Cables, welding leads and a wire liner pass down the middle of a robot's waist joint. This tube keeps them out of the grease.

Depths are from the reducer's output face, which stands still.
- The face has a 55.1 mm bore with a lead-in, and four M4 threads on a 70 mm circle. The tube seals here.
- A cable guide with a 44 mm bore sits on the tube's head and shares two of those threads. It is 82 mm across, but cut to 62 mm over two flats, which clear the screw heads at the other two threads. All this lies in an 86 mm hole.
- A hollow shaft, 58 mm inside, spins round the tube at up to 1,670 rpm.
- A 55 mm lip seal, turning at up to 170°/s, runs on the tube at 86 to 93 mm.
- Another guide turns past the end at 104 mm.
- The lines need a 44 mm passage.
- 100 a year.

Outside, the seal fixes 55 mm, which leaves 1.5 mm all round to the spinning shaft. Inside I open the bore to 48 mm, so the guides, not the tube, touch the cables. That leaves a 3.5 mm wall. The seal wants a steel track, plunge-ground to Ra 0.2 to 0.8 µm, as the spiral left by turning can carry grease past the lip. At this slow speed it need not be hardened, so the tube is C45.

It is 102 mm long below its flange and stops 2 mm short of the turning guide. Over the last 4 mm the outside tapers by 3.7 mm in diameter, so the lip is not cut when the tube is pushed in. The seal runs well above that taper.

Just under the flange a groove, 2 mm wide with a 52.7 mm root, holds an O-ring in the reducer's bore. The flange is 82 mm across, like the guide, and 4 mm thick. All four holes are alike: two screws hold the tube, and two pass on to hold the guide.

CAD program (build123d, mm):

```python
"""Waist cable tube."""

import math
from collections import namedtuple
from build123d import *

CLEAR = {3: 3.4, 4: 4.5, 5: 5.5, 6: 6.6, 8: 9, 10: 11, 12: 13.5, 16: 18, 20: 22}
LEAD_IN = 0.5
Cycloid = namedtuple("Cycloid", "case_d pilot_d out_d flange seat end case_pcd case_m out_pcd out_m floor motor_face seal_in seal_out vent_r")
WAIST = Cycloid(200, 160, 150, 14, 36, 61, 180, 8, 118, 10, 86, 104, 55, 70, 66)
TUBE_BORE, TUBE_FLANGE, TUBE_FLANGE_T, TUBE_PCD, TUBE_L = 48, 82, 4, 70, 102  # waist cable tube
TUBE_GROOVE = (52.7, -6, -8)  # for its O-ring: root, from, to
SEAL_LEAD = (3.7, 4)  # a shaft's end enters its lip seal this much thinner, over this length (DIN 3760)


def polar(r, angle):
    return (r * math.cos(math.radians(angle)), r * math.sin(math.radians(angle)))


def ring(d, count, start=0, centre=(0, 0)):
    return [(centre[0] + x, centre[1] + y) for x, y in (polar(d / 2, start + 360 * k / count) for k in range(count))]


CENTRE = [(0, 0)]


def rod(d, z0, z1, points=CENTRE, at=Location(), mode=Mode.ADD):
    """Cylinders from z0 to z1 in the frame at."""
    with Locations(*[at * Pos(x, y, (z0 + z1) / 2) for x, y in points]):
        Cylinder(d / 2, abs(z1 - z0), mode=mode)


def drill(d, z0, z1, points=CENTRE, at=Location()):
    rod(d, z0, z1, points, at, Mode.SUBTRACT)


def broken(profile, size):
    """A lathe profile (radius, z) with a chamfer on each square outside corner."""
    turn = sum(a[0] * b[1] - b[0] * a[1] for a, b in zip(profile, profile[1:] + profile[:1]))
    out = []
    for a, b, c in zip(profile[-1:] + profile[:-1], profile, profile[1:] + profile[:1]):
        u, v = Vector(b) - Vector(a), Vector(c) - Vector(b)
        if size and b[0] > 0 and u.cross(v).Z * turn > 0 and abs(u.dot(v)) < 1e-6 and min(u.length, v.length) > 2.4 * size:
            out += [tuple(Vector(b) + w.normalized() * size)[:2] for w in (-u, v)]
        else:
            out.append(b)
    return out


def turn(profile, edge=0, at=Location(), mode=Mode.ADD):
    """Revolves a profile of (diameter, z)."""
    with BuildSketch(Plane(at * Rot(90, 0, 0))) as half:
        Polygon(*broken([(d / 2, z) for d, z in profile], edge), align=None)
    revolve(half.sketch, Axis.Z.located(at), mode=mode)


TUBE_SCREWS, FUNNEL_SCREWS = ring(TUBE_PCD, 2), ring(TUBE_PCD, 2, 90)
WAIST_TUBE = [(TUBE_BORE + 6, TUBE_FLANGE_T), (TUBE_FLANGE, TUBE_FLANGE_T), (TUBE_FLANGE, 0), (WAIST.seal_in, 0), (WAIST.seal_in, SEAL_LEAD[1] - TUBE_L),
              (WAIST.seal_in - SEAL_LEAD[0], -TUBE_L), (TUBE_BORE, -TUBE_L), (TUBE_BORE, 0)]

root, z0, z1 = TUBE_GROOVE
with BuildPart() as part:
    turn(WAIST_TUBE, LEAD_IN)
    turn([(root, z0), (TUBE_FLANGE, z0), (TUBE_FLANGE, z1), (root, z1)], mode=Mode.SUBTRACT)
    drill(CLEAR[4], 0, TUBE_FLANGE_T, TUBE_SCREWS + FUNNEL_SCREWS)

result = part.part
```
